Inside a 50.8 mm hydraulic barrel, this piston turns 207 bar into 42 kN of push. Taking its front stop face as zero, the rod's shoulder lies 22 mm ahead; from there the rod has a 19.45 mm seat, 12 mm long, and from 18 mm on a 3/4-16 UNF thread that ends at the rear stop face, 17.9 mm behind zero. At the front stop, a 28 mm cushion bush lies 3.4 to 13.4 mm ahead of zero and must trap oil, at up to 297 bar. Both stops have recesses, 36 and 23 mm wide, and small oil ways 21 mm off axis that must stay open. A hanging clevis adds about 670 N sideways. 450 a year.

One turned piece does three jobs: it seals, slides and closes the cushion. Ductile iron suits the bush and cuts well. Hub, grooves, pilot and thread come from one chucking, which keeps the hub true to the rod.

The hub is 27.94 mm, for 0.06 mm of play, and its first 6 mm taper to enter the bush. It begins to close the oil in 18.6 mm before the stop.

The body is 50.4 mm, so iron never touches the barrel. A 6.3 mm groove takes a wear band, which carries the 670 N at about 2 MPa. A 4.15 mm groove takes the pressure seal, and a third inside the hub, 22.3 mm across and 2 mm wide, takes a 20 x 1.5 mm O-ring for the rod joint. The rod's 19.05 mm thread passes this ring on the way in. With a 19.5 mm seat, a 2 mm ring would stand in to 18.6 mm, and the thread would scrape through it and could cut it. The hub's seat is therefore 20 mm, and the ring stands in to 19.3 mm, which clears the thread by 0.25 mm on the diameter. The piston is lowered onto an upright rod, since on a lying one the thread could lean on the ring. The rod's designer is asked to grow the rod's seat from 19.45 to 19.95 mm, which then squeezes the ring by 0.33 mm, or 22%. On the 19.45 mm seat the hub would have 0.55 mm of play and the ring a squeeze of only 5%, which could leak, so no piston is made until the rod's change is agreed.

Raised stop faces, 0.5 mm high and 41 and 30 mm across, let oil from the ways spread over the rest of the piston. The front one meets the head on 302 mm², at 139 MPa under full push. Two 5 mm holes take a pin spanner.

CAD program (build123d, mm):

```python
"""Piston. z = 0 is the face that stops on the head; the hub, which is the head cushion's plunger, lies below it."""

from collections import namedtuple
from build123d import *

Thread = namedtuple("Thread", "d pitch drill")
UNF_3_4 = Thread(19.05, 25.4 / 16, 17.5)  # 3/4-16 UNF
LEAD_IN = 0.5
BORE = 50.8
BARREL_EXTRA = 34.9  # the barrel is this much longer than the stroke
SPIGOT_L = 8.5
HUB_RING_GROOVE_W = 2  # for a 20 x 1.5 mm O-ring, which lets the rod's thread pass
HUB_RING_GROOVE_DEPTH = 1.15
CUSHION_L, CUSHION_TAPER_L, CUSHION_TAPER = 22, 6, 0.4
Cushion = namedtuple("Cushion", "bore recess")
HEAD_CUSHION = Cushion(28, 35)
CUSHION_PLAY = 0.06
HUB_D = HEAD_CUSHION.bore - CUSHION_PLAY
ROD_LEAD_L = 3
ROD_RELIEF_W = 3
ROD_SEAT_D = 20  # in the hub; the rod's own seat is to be 19.95
ROD_SEAT_L = 12
ROD_THREAD_Z = ROD_SEAT_L + ROD_LEAD_L + ROD_RELIEF_W  # from the shoulder to the piston's thread
PISTON_L, PISTON_D = BARREL_EXTRA - 2 * SPIGOT_L, 50.4
BAND_Z = 9
BAND_W = 6.3
BAND_GROOVE_D = 47.7
SEAL_Z = 3
SEAL_W = 4.15
SEAL_GROOVE_D = 42
HUB_RING_Z = 6  # from the hub's end to the groove of its O-ring
HEAD_STOP_D, CAP_STOP_D, STOP_H = 41, 30, 0.5  # raised stop faces leave the oil ways in the stops open, so that oil reaches the rest of the piston
SPANNER_D, SPANNER_DEPTH, SPANNER_R = 5, 6, 18  # holes for a pin spanner
HANGING = (Align.CENTER, Align.CENTER, Align.MAX)
UP = Rot(0, 0, 0)
DOWN = Rot(180, 0, 0)


def facing(way, *points):
    return Locations(*[Pos(*point) * way for point in points])


def half_section(*corners):
    """The half section of a round piece, from corners (diameter, z)."""
    with BuildSketch(Plane.XZ) as sketch:
        Polygon(*[(d / 2, z) for d, z in corners], align=None)
    return sketch.sketch


def ring(inner, outer, z, width, mode=Mode.ADD):
    revolve(half_section((inner, z), (outer, z), (outer, z + width), (inner, z + width)), Axis.Z, mode=mode)


def hole(d, depth):
    Cylinder(d / 2, depth, align=HANGING, mode=Mode.SUBTRACT)


def lead_in(d, size=LEAD_IN):
    Cone(d / 2, d / 2 + size, size, align=HANGING, mode=Mode.SUBTRACT)


edge_d, rear = PISTON_D - 2 * LEAD_IN, PISTON_L - STOP_H
with BuildPart() as piston:
    revolve(half_section((0, -CUSHION_L), (HUB_D - 2 * CUSHION_TAPER, -CUSHION_L), (HUB_D, CUSHION_TAPER_L - CUSHION_L), (HUB_D, 0),
                         (HEAD_STOP_D, 0), (HEAD_STOP_D, STOP_H), (edge_d, STOP_H), (PISTON_D, STOP_H + LEAD_IN),
                         (PISTON_D, rear - LEAD_IN), (edge_d, rear), (CAP_STOP_D, rear), (CAP_STOP_D, PISTON_L), (0, PISTON_L)), Axis.Z)
    ring(BAND_GROOVE_D, BORE, BAND_Z, BAND_W, Mode.SUBTRACT)
    ring(SEAL_GROOVE_D, BORE, SEAL_Z, SEAL_W, Mode.SUBTRACT)
    ring(0, ROD_SEAT_D + 2 * HUB_RING_GROOVE_DEPTH, HUB_RING_Z - CUSHION_L, HUB_RING_GROOVE_W, Mode.SUBTRACT)
    with facing(DOWN, (0, 0, -CUSHION_L)):
        hole(ROD_SEAT_D, ROD_THREAD_Z)
        lead_in(ROD_SEAT_D)
        hole(UNF_3_4.d, CUSHION_L + PISTON_L)
    with facing(UP, (SPANNER_R, 0, rear), (-SPANNER_R, 0, rear)):
        hole(SPANNER_D, SPANNER_DEPTH)

result = piston.part
```
